- A scale that shows a fitter when a robot joint stands at zero, so that the motor's turn counter can be set.
- One motor turn moves the joint by about 2.5°. The scale is read about 115 to 125 mm from the joint's axis.
- Datum: middle of the edge that the index points at.
- Index: on one joint a pointed tongue, 4 mm in front of the scale's face; on the other a notch 2 mm wide in a machined ring face, 51 mm in front of it.
- Mounting: a flat pad 49 x 45 mm on a painted casting, with two M4 threads at ±16 mm across and 34 mm from that edge.
- Must stay legible for the robot's life under oil, dust and wiping.
- Two per robot, 2,000 a year.

Only the right motor turn has to be found. A turn of 2.5° is about 5 mm at this radius, so the index may be off by half of that and still give the right count. Clear lines matter more than fine ones. The notch is the harder index to read: across 51 mm, a view 3° askew shifts the reading by 2.7 mm, which already gives the wrong turn. There the fitter must hold a small square against the notched face and carry the notch across to the scale.

The plate is 2 mm stainless sheet, 48 x 44 mm, engraved and cut by laser in one clamping. That sets the lines true to the screw holes. Stainless needs no paint that would fill the lines, and engraving 0.3 mm deep survives wiping.

There are five lines, 8 mm apart. The zero line is 16 mm long and the others 9 mm, so nobody takes a neighbour for zero. They stop 2 mm short of the edge. The two 4.5 mm holes lie at the far end, clear of the lines.

The lines are 0.5 mm wide. A normal eye resolves about 0.17 mm at 600 mm, so a line of 0.16 mm would leave nothing for oil and dust; these are about three times as wide as the eye needs.

The model, in FreeCAD:

```python
"""Zero mark. The origin is the middle of the plate's underside, and the lines are in the top face, at z = 2.
The edge that the index points at lies at y = 22."""

import FreeCAD as App
import Part
from FreeCAD import Vector

THREAD = {3: (0.5, 3.4, 6.5, 5.5, 2.5), 4: (0.7, 4.5, 8, 7, 3), 5: (0.8, 5.5, 10, 8.5, 4), 6: (1, 6.6, 11, 10, 5), 8: (1.25, 9, 15, 13, 6),
          10: (1.5, 11, 18, 16, 8), 12: (1.75, 13.5, 20, 18, 10), 16: (2, 17.5, 34, 24, 14), 20: (2.5, 22, 40, 30, 17)}
MARK = (48, 44, 2)
MARK_SCREWS = ((-16, -12), (16, -12))
MARK_TICK = 8

MARK_TICKS = [(MARK_TICK * k, MARK[1] / 2 - (18 if k == 0 else 11), MARK[1] / 2 - 2) for k in range(-2, 3)]

mark = Part.makeBox(*MARK, Vector(-MARK[0] / 2, -MARK[1] / 2, 0))
mark = mark.makeFillet(4, [e for e in mark.Edges if e.BoundBox.ZLength > MARK[2] / 2])

holes = [Part.makeCylinder(THREAD[4][1] / 2, MARK[2] + 2, Vector(x, y, -1)) for x, y in MARK_SCREWS]
ticks = [Part.makeBox(0.5, high - low, 1, Vector(x - 0.25, low, MARK[2] - 0.3)) for x, low, high in MARK_TICKS]
mark = mark.cut(holes + ticks)

result = mark
Part.show(result)
```
